One axle of our 670 kg painting robot rocks by 2.8° each way so that all four wheels stay on the floor. You are designing the pin it rocks on.

Measure along the pin from its middle. Two bronze bushes in the axle, bore 25 mm, lie from 11.5 to 43.5 mm on each side. Two fixed hanger plates, reamed to 25 mm, lie from 45 to 65 mm on each side. Between bush and plate, each side has a loose shim ring, 1.2 mm thick with a 25.1 mm bore, which the pin also passes through. Beyond each plate there is 30 mm of free length, and 40 mm of free radius round the axis. At one end a panel comes off, which opens the way for a longer piece.

The axle carries half the robot, 3.3 kN. Allow three times that for a door sill, so 10 kN across the pin. It must go in from one end, stay put, and come out again when the axle is serviced. Dust and some paint get there. We need 200 a year.

The 10 kN splits into 5 kN at each hanger. From the middle of a hanger to the middle of its bush is 27.5 mm, so the pin bends with 5000 × 0.0275 = 138 N m. At 24.94 mm diameter that gives 138,000 / 1523 = 90 MPa. Plain steel would bear this too. I choose pre-toughened 42CrMo4 because the surface rubs on bronze under load, and it needs no hardening after turning.

The diameter leaves 0.06 mm of play in the 25 mm bores. The shank is 130 mm long, which is exactly over both hangers. A 34 mm head, 6 mm thick, stops it at one side. The other end has an M10 thread 20 mm deep for a screw and a large washer. With these off, the pin draws out by its head. A 1 mm chamfer leads the pin through four bores and two shims in line.

CAD program (build123d, mm):

```python
"""Pivot pin."""

from build123d import *

PIVOT_D = 25
PIVOT_HALF = 40
HANGER_T = 20
PIVOT_FLANGE, PIVOT_SHIM, PIVOT_PLAY = 3.5, 1.2, 0.3  # ISO 2795 bushes; the DIN 988 shims are picked to suit the hangers as welded
UP = (0, 0, 1)
CUT = Mode.SUBTRACT


def at(point, out=UP, x=None):
    """A place whose z axis points out of the work."""
    return Location(Plane(point, x_dir=x, z_dir=out))


def spot(place, x=0, y=0, z=0):
    return (place * Pos(x, y, z)).position


def heading(place, x=0, y=0, z=1):
    return spot(place, x, y, z) - place.position


def rod(d, a, b, mode=Mode.ADD):
    a, b = Vector(a), Vector(b)
    with Locations(at((a + b) / 2, b - a)):
        Cylinder(d / 2, (b - a).length, mode=mode)


def disc(d, z0, z1, x=0, y=0, mode=Mode.ADD):
    rod(d, (x, y, z0), (x, y, z1), mode)


def sketch_of(points, plane=Plane.XY):
    """A closed outline; a third number rounds that corner."""
    with BuildSketch(plane) as outline:
        with BuildLine():
            Polyline(*[p[:2] for p in points], close=True)
        make_face()
        for p in points:
            if len(p) > 2:
                fillet(outline.vertices().sort_by_distance((p[0], p[1], 0))[0], p[2])
    return outline.sketch


def turned(points, mode=Mode.ADD, place=Location()):
    """A revolved outline of (radius, height) points."""
    revolve(place * sketch_of(points, Plane.XZ), Axis(place.position, heading(place)), mode=mode)


PIVOT_END = PIVOT_HALF + PIVOT_FLANGE + PIVOT_SHIM + PIVOT_PLAY + HANGER_T

r = PIVOT_D / 2 - 0.03
with BuildPart() as pin:
    turned([(0, -PIVOT_END), (r - 1, -PIVOT_END), (r, 1 - PIVOT_END), (r, PIVOT_END), (17, PIVOT_END), (17, PIVOT_END + 5), (16, PIVOT_END + 6), (0, PIVOT_END + 6)])
    disc(10, -PIVOT_END, 20 - PIVOT_END, mode=CUT)

result = pin.part
```
